A pool cleaning robot draws dirt in through a floor slot that is covered by a loose flap of 1.5 mm silicone sheet, and this part clamps one long edge of the flap so that the rest can lift by 60°. From the middle screw as datum, three 2.9 mm thread-forming screws stand in line at -70, 0 and 70 mm, each in a 6.6 mm boss that is level with the slot's rim; the flap has 5.4 mm holes there, ends 6 mm behind the screw line and must be free to bend from 7 mm in front of it. The sheet must be squeezed by 10 to 25% at the bosses, whoever tightens the screws, and held down along its whole 164 mm slot, while water pulls on the flap with up to 7 N; there are 27 mm of room above the flap, the water is chlorinated, and 80,000 are needed a year.

The clamp must hold the sheet down between screws 70 mm apart, and must not depend on the screwdriver. Three collars, 5.2 mm across, pass through the flap's holes and land on the bosses. They are 1.25 mm high, so the 1.5 mm sheet is squeezed there by 17% and no more.

The strip is 10 mm wide, which leaves 2 mm before the line where the flap bends, and 164 mm long. A plain 2 mm strip would bow between the screws. Two ribs along its edges bring the height over the sheet to 5 mm and make it about seven times as stiff. They leave 7 mm between them for the 5.5 mm screw heads.

It is moulded in ABS, which stands the pool water. The flat underside is the parting, with the collars on one side and the ribs on the other, so the mould needs no slides.

The part in FreeCAD (millimetres):

```python
"""Flap keeper."""

import math
import FreeCAD as App
import Part
from FreeCAD import Vector

DRAFT = 1
SMALL_CLEAR = 3.3
INLET_L = 164
KEEPER_W = 10
KEEPER_SCREWS = (-70, 0, 70)
KEEPER_COLLAR_D = 5.2
KEEPER_COLLAR_H = 1.25


def tan(degrees):
    return math.tan(math.radians(degrees))


def peg(d, z0, z1, y):
    """A round pin along Z, d across."""
    return Part.makeCylinder(d / 2, z1 - z0, Vector(0, y, z0))


def rib(x0, x1, y0, y1, tip, root, draft=0.6):
    """A rib along Z with these sizes at its tip, drafted toward its root."""
    grow = tan(draft) * abs(root - tip)
    wires = []
    for g, z in ((0, tip), (grow, root)):
        points = [
            Vector(x0 - g, y0 - g, z),
            Vector(x1 + g, y0 - g, z),
            Vector(x1 + g, y1 + g, z),
            Vector(x0 - g, y1 + g, z),
        ]
        wires.append(Part.makePolygon(points + points[:1]))
    return Part.makeLoft(wires, True, True)


def tapered(x, y, radius, z0, z1, draft=DRAFT):
    """A rounded rectangle at z0, drawn up to z1 and narrowing on the way."""
    inset = tan(draft) * (z1 - z0)
    return Part.makeLoft([rounded(x, y, radius, z0), rounded(x - inset, y - inset, radius - inset, z1)], True, True)


def rounded(x, y, radius, z):
    """A rounded rectangle from its half sizes."""
    cx, cy = x - radius, y - radius
    k = radius * math.sqrt(0.5)
    return Part.Wire([
        Part.LineSegment(Vector(-cx, -y, z), Vector(cx, -y, z)).toShape(),
        Part.Arc(Vector(cx, -y, z), Vector(cx + k, -cy - k, z), Vector(x, -cy, z)).toShape(),
        Part.LineSegment(Vector(x, -cy, z), Vector(x, cy, z)).toShape(),
        Part.Arc(Vector(x, cy, z), Vector(cx + k, cy + k, z), Vector(cx, y, z)).toShape(),
        Part.LineSegment(Vector(cx, y, z), Vector(-cx, y, z)).toShape(),
        Part.Arc(Vector(-cx, y, z), Vector(-cx - k, cy + k, z), Vector(-x, cy, z)).toShape(),
        Part.LineSegment(Vector(-x, cy, z), Vector(-x, -cy, z)).toShape(),
        Part.Arc(Vector(-x, -cy, z), Vector(-cx - k, -cy - k, z), Vector(-cx, -y, z)).toShape(),
    ])


keeper = tapered(KEEPER_W / 2, INLET_L / 2, 3, 0, 2)
ribs = [rib(x - 0.6, x + 0.6, 3 - INLET_L / 2, INLET_L / 2 - 3, 5, 1) for x in (0.8 - KEEPER_W / 2, KEEPER_W / 2 - 0.8)]
collars = [peg(KEEPER_COLLAR_D, -KEEPER_COLLAR_H, 0, y) for y in KEEPER_SCREWS]
keeper = keeper.multiFuse(ribs + collars).removeSplitter()
for y in KEEPER_SCREWS:
    keeper = keeper.cut(peg(SMALL_CLEAR, -KEEPER_COLLAR_H, 2, y))

result = keeper
Part.show(result)
```
